Behind a machine's column, a laser fibre climbs to the top, where a bundle of cables and hoses comes out of the column, and they need a removable cover. Datum: the column's rear face, midway between two M6 posts that stand 105 mm out, 420 mm above and below. Left and right are meant looking out from the column. The face is flat as far as 78 mm right; there the column's corner begins, rounded to a radius of 32 mm.

A similar duct, 210 mm wide, ends 529.5 mm below the datum, and the fibre, with its cooling water, comes up from it. The bundle leaves the column through an 80 mm hole, 30 mm left and 469 mm up. The fibre rises 40 mm left and 52 mm out. It must turn to the right with a radius of at least 120 mm, then run straight for 25 mm to its exit, 499 mm up. Its connector needs a 40.5 mm hole. The other lines also leave to the right, 444 mm up, through an M32 fitting.

The column's top is 579 mm up. Dust falls from above. Thirty a year.

The fibre sets the width. From its line 40 mm left of centre, a 120 mm bend and 25 mm of straight run end 105 mm to the right. The exit wall goes there, and a matching left wall makes 210 mm, the width of the duct below.

I fold it from 1.5 mm DC01 sheet and powder coat it. The left wall and the top wall stand 106.5 mm deep, so the inside of the sheet rests on the posts while their edges meet the flat of the column. The lower end stays open for the lines, 1 mm from the next duct. At 1,057 mm long, it closes above the fibre's exit.

The right wall lies past the flat. At the same depth, its edge would stand 13 mm off the column's rounded corner, and a straight top edge up to 11 mm, and dust would fall in. So the right wall is 117.5 mm deep, and the top wall's edge follows the rounded corner, each 1 mm clear of it. The fold leaves open slits 2 mm wide at the two upper corners. After coating, sealant closes them, and a foam strip closes the gap at the top: it is cut to the line of the top wall's edge, stuck inside that wall from side to side, and stands 2 mm past the edge. The gap along the right wall is upright, so falling dust passes it by.

The right wall has a 40.5 mm hole for the fibre and a 32.5 mm hole for the M32 fitting, both 52 mm out from the column. Two screws hold the duct, so a fitter can soon draw it back and look in. To take it right away, the lines must first be pulled out of the right wall.

CAD program (OpenSCAD, mm):

```openscad
// Upper cable duct. The origin lies on its outer face, 106.5 out from the brief's datum; x points left, y down and z toward the column.

$fn = 96;
eps = 0.01;

EDGE_BREAK = 0.3;
SHEET = 1.5;
BEND_RADIUS = SHEET;  // inside the bend
BEND_OUTER = BEND_RADIUS + SHEET;

FITTING_HOLE = 32.5;
FIBRE_HOLE = 40.5;
POST_HOLE = 6.6;  // M6 clearance

DUCT_WIDTH = 210;
DUCT_DEPTH = 105 + SHEET;
DUCT_LENGTH = 1058 - 1;
DUCT_POSTS = [[0, -420], [0, 420]];
DUCT_OUTLETS = [[-499, FIBRE_HOLE], [-444, FITTING_HOLE]];  // y, diameter
OUTLET_Z = DUCT_DEPTH - 52;

CORNER_START = 78;  // the column's rounded corner, from the datum to the right
CORNER_RADIUS = 32;
CORNER_CLEAR = 1;  // the gap that the edges keep to it
RIGHT_DEPTH = DUCT_DEPTH + 11;  // of the right wall, which lies past the flat of the column

// The flat part of the base
x0 = -DUCT_WIDTH / 2 + BEND_OUTER;
x1 = DUCT_WIDTH / 2 - BEND_OUTER;
y0 = -DUCT_LENGTH / 2 + BEND_OUTER;
y1 = DUCT_LENGTH / 2;

// The sheet of a wall seen along its height, with the edges of its ends broken.
module wall_section(length) {
    translate([BEND_RADIUS, 0])
        hull() {
            translate([EDGE_BREAK, -length / 2])
                square([SHEET - 2 * EDGE_BREAK, length]);
            translate([0, -length / 2 + EDGE_BREAK])
                square([SHEET, length - 2 * EDGE_BREAK]);
        }
}

// A bend and its leg, along y, with the edges of its rim and its ends broken.
module tray_wall(length, height) {
    translate([0, 0, BEND_OUTER])
        rotate([90, 0, 0])
            rotate([0, 0, -90])
                rotate_extrude(angle = 90)
                    wall_section(length);
    hull() {
        translate([0, 0, BEND_OUTER])
            linear_extrude(height - BEND_OUTER - EDGE_BREAK)
                wall_section(length);
        translate([BEND_RADIUS + EDGE_BREAK, -length / 2, BEND_OUTER])
            cube([SHEET - 2 * EDGE_BREAK, length, height - BEND_OUTER]);
    }
}

// The flat base, with the edges of its free end broken.
module base() {
    translate([x0, 0, 0])
        rotate([90, 0, 90])
            linear_extrude(x1 - x0)
                polygon([
                    [y0, 0],
                    [y1 - EDGE_BREAK, 0],
                    [y1, EDGE_BREAK],
                    [y1, SHEET - EDGE_BREAK],
                    [y1 - EDGE_BREAK, SHEET],
                    [y0, SHEET]
                ]);
}

// The left and top walls end at the flat of the column; only the right wall keeps its full depth
module folded_piece() {
    base();
    translate([x1, (y0 + y1) / 2, 0])
        tray_wall(y1 - y0, DUCT_DEPTH);
    translate([x0, (y0 + y1) / 2, 0])
        rotate([0, 0, 180])
            tray_wall(y1 - y0, RIGHT_DEPTH);
    translate([(x0 + x1) / 2, y0, 0])
        rotate([0, 0, -90])
            tray_wall(x1 - x0, DUCT_DEPTH);
}

// It carries the top wall's edge on round the column's corner. A foam strip inside that wall closes the gap, and sealant the slits beside it.
module corner_tongue() {
    r = CORNER_RADIUS + CORNER_CLEAR;
    low = DUCT_DEPTH - SHEET;
    first = -CORNER_START - sqrt(pow(r, 2) - pow(CORNER_RADIUS, 2));
    last = x0;
    steps = 24;
    arc = [
        for (k = [0:steps])
            let (x = last + (first - last) * k / steps)
                [x, DUCT_DEPTH + CORNER_RADIUS - sqrt(pow(r, 2) - pow(x + CORNER_START, 2))]
    ];
    translate([0, -DUCT_LENGTH / 2 + SHEET, 0])
        rotate([90, 0, 0])
            linear_extrude(SHEET)
                polygon(concat([[first, low], [last, low]], arc));
}

module upper_cable_duct() {
    difference() {
        folded_piece();
        for (post = DUCT_POSTS)
            translate([post[0], post[1], -eps])
                cylinder(d = POST_HOLE, h = SHEET + 2 * eps);
        for (outlet = DUCT_OUTLETS)
            translate([-DUCT_WIDTH / 2 - eps, outlet[0], OUTLET_Z])
                rotate([0, 90, 0])
                    cylinder(d = outlet[1], h = SHEET + 2 * eps);
    }
    corner_tongue();
}

upper_cable_duct();
```
